One side of a massage robot's white column has an oval window, to be closed by an insert in a contrasting grey. It is purely visual, but in plain view.

- Window: 92 x 44 mm with round ends, tilted 4°, cut straight through sideways.
- The shell round it is 4 mm thermoformed ABS, curved in both directions. The insert must follow that curve.
- Thermoformed walls vary by a few tenths, so a flush joint would look uneven.
- It is put in from outside and must not come loose when wiped.
- Nothing behind it carries it.
- 300 a year.

The joint will never be exactly flush, so it is made to look deliberate. A rebate round the edge, about 1.4 mm wide and 2 mm deep, gives an even shadow line that hides small steps and uneven gaps. Inside it, the face stands 0.5 mm proud of the shell.

Double curvature, rebate and edge in one piece call for moulding. ABS bonds to the ABS shell. The sides have 0.6° of draft, which begins at a flat plane inside the column. The wall curves away from that plane, so with the 0.1 mm allowance the gap for glue grows from about 0.1 mm at the window's front end, toward the column's nose, to 0.5 mm at its rear end.

The piece is 4 mm thick in the middle. Its rim is 2 mm thick, lies at the back of the window, and is bonded there by its edge, so the glue stays below the shadow line. The piece has no stop and could be pushed right through the window. A stop outside would cross the shadow line in plain view. One behind the wall would not go straight in from outside, and would add the wall's few tenths to the step. So a jig sets the depth: a saddle printed to the column's curve, which rests on the shell all round the window and has a pocket 0.5 mm deep over it. A suction cup through the saddle holds the piece's face against the pocket's floor, and tape holds the saddle on the shell until the glue has set. At 300 a year, little more than one each working day, one saddle is enough.

CAD program (build123d, mm):

```python
"""Oval cover. A rebate round its edge leaves a shadow gap in the shell. It has no stop: a saddle on the shell sets its depth while the glue dries."""

import math
from functools import cache
from build123d import *

SHELL = 4
BASE_TOP = 228
NOSE_X, NOSE_SLOPE = -306, 0.12  # the nose is a straight line, rising from the base's top
COLUMN_ROWS = [(200, 0, 241, 259, 2.1), (400, 0, 202, 250, 2.1), (600, 0, 172, 255, 2.1), (800, 0, 157, 310, 2.1), (1000, 20, 152, 400, 2.15), (1200, 40, 149, 500, 2.6)]
TAIL_FULLNESS = 2.6
OVAL_AT, OVAL_FROM, OVAL, OVAL_GAP = (-120, 695), 120, (92, 44, 4), 1.5  # x, z; y where its draft begins; length, height, rise in degrees


def sin(degrees):
    return math.sin(math.radians(degrees))


def cos(degrees):
    return math.cos(math.radians(degrees))


def at(place, x=0, y=0, z=0):
    return (place * Pos(x, y, z)).position


def oval(place, front, back, half, fullness, tail=None):
    """A smooth closed section, from an ellipse (fullness 2) toward a rounded box."""
    points = []
    for angle in range(0, 360, 15):
        c, s = cos(angle), sin(angle)
        n = tail if tail and c > 0 else fullness
        r = (abs(c) ** n + abs(s) ** n) ** (-1 / n)
        points.append(at(place, (back if c > 0 else front) * r * c, half * r * s))
    return Face(Wire([Edge.make_spline(points, periodic=True, parameters=list(range(len(points) + 1)))]))


def nose(z):
    return NOSE_X + (z - BASE_TOP) * NOSE_SLOPE


@cache
def column(inset=0.0):
    with BuildPart() as skin:
        loft([oval(Pos(x, 0, z), x - nose(z) - inset, back - inset, half - inset, full, TAIL_FULLNESS) for z, x, half, back, full in COLUMN_ROWS])
    return skin.part


def oval_window(less=0.0):
    with BuildSketch(Plane.XZ) as sketch:
        with Locations(OVAL_AT):
            SlotOverall(OVAL[0] - 2 * less, OVAL[1] - 2 * less, rotation=OVAL[2])
    return sketch.sketch


with BuildPart() as cover:
    for less, depth in ((0.1, OVAL_GAP), (OVAL_GAP, -0.5)):
        add(extrude(oval_window(less).moved(Pos(0, -OVAL_FROM, 0)), 50, taper=0.6, mode=Mode.PRIVATE) & column(depth))
    add(column(SHELL - 0.5), mode=Mode.SUBTRACT)

result = cover.part
```
